Front panel for one loading place of a pallet station, with two lit push buttons for the operator.

Places repeat every 635 mm, and the panels stand side by side. Heights are from the floor. A folded metal ledge ends each place; its front face reaches down to 595 mm and has two pilot holes for 4.2 mm tapping screws at 608 mm, 270 mm either side of the middle. Another row of panels ends at 405 mm. Frame members stand 68 mm behind the ledge's face.

The buttons are the usual 22 mm type with a 30 mm bezel, a 28 mm ring nut and 40 mm of depth behind the bezel. People press them with gloves on and bump the panel with trolleys and knees. The frame behind should show through faintly. 180 a year.

Polycarbonate is the choice for something that knees hit: it gives and springs back where acrylic cracks. Tinted 4 mm sheet lets the frame show through.

The panel is 632 mm wide, which leaves 3 mm between neighbours. It runs from 417 to 625 mm, so it laps 30 mm over the ledge and ends 12 mm above the lower panels. Two 4.5 mm holes match the ledge's pilots.

The 22.5 mm button holes are at 570 mm, only 25 mm below the ledge's edge, where a push hardly bends the sheet. At 46 mm spacing the bezels leave 16 mm between them for a gloved finger.

The lower edge hangs free. It yields to a knock, and two screws are enough.

At 180 a year the outline and all holes are routed in one setting on a vacuum table, without tooling.

The model, in OpenSCAD:

```openscad
// Fascia. x is measured from the panel's middle and z from the floor; the ledge's face lies at y = -1910, and the operator stands toward -y.

$fn = 96;

CLEAR_M4 = 4.5;  // ISO 273, medium
PLACE_PITCH = 635;
PANEL_T = 4;
FASCIA_Y = -1910;
FASCIA_Z = [417, 625];
FASCIA_SCREWS = [for (x = [-270, 270]) [x, 608]];  // places on the panel are [x, z]
BUTTONS = [for (x = [-23, 23]) [x, 570]];
STOP_BOX = [-230, 465];
STOP_BOX_SCREWS = [for (x = [-45, 45]) STOP_BOX + [x, 0]];

stop = false;

module bore(places, d) {
    for (p = places)
        translate(p) circle(d = d);
}

module outline(width, z, radius) {
    offset(r = radius) offset(delta = -radius)
        translate([-width / 2, z[0]]) square([width, z[1] - z[0]]);
}

module fascia() {
    translate([0, FASCIA_Y, 0]) rotate([90, 0, 0])
        linear_extrude(PANEL_T)
            difference() {
                outline(PLACE_PITCH - 3, FASCIA_Z, radius = 3);
                bore(FASCIA_SCREWS, CLEAR_M4);
                bore(BUTTONS, 22.5);
                if (stop) {
                    bore(STOP_BOX_SCREWS, CLEAR_M4);
                    bore([STOP_BOX], 12.5);
                }
            }
}

fascia();
```
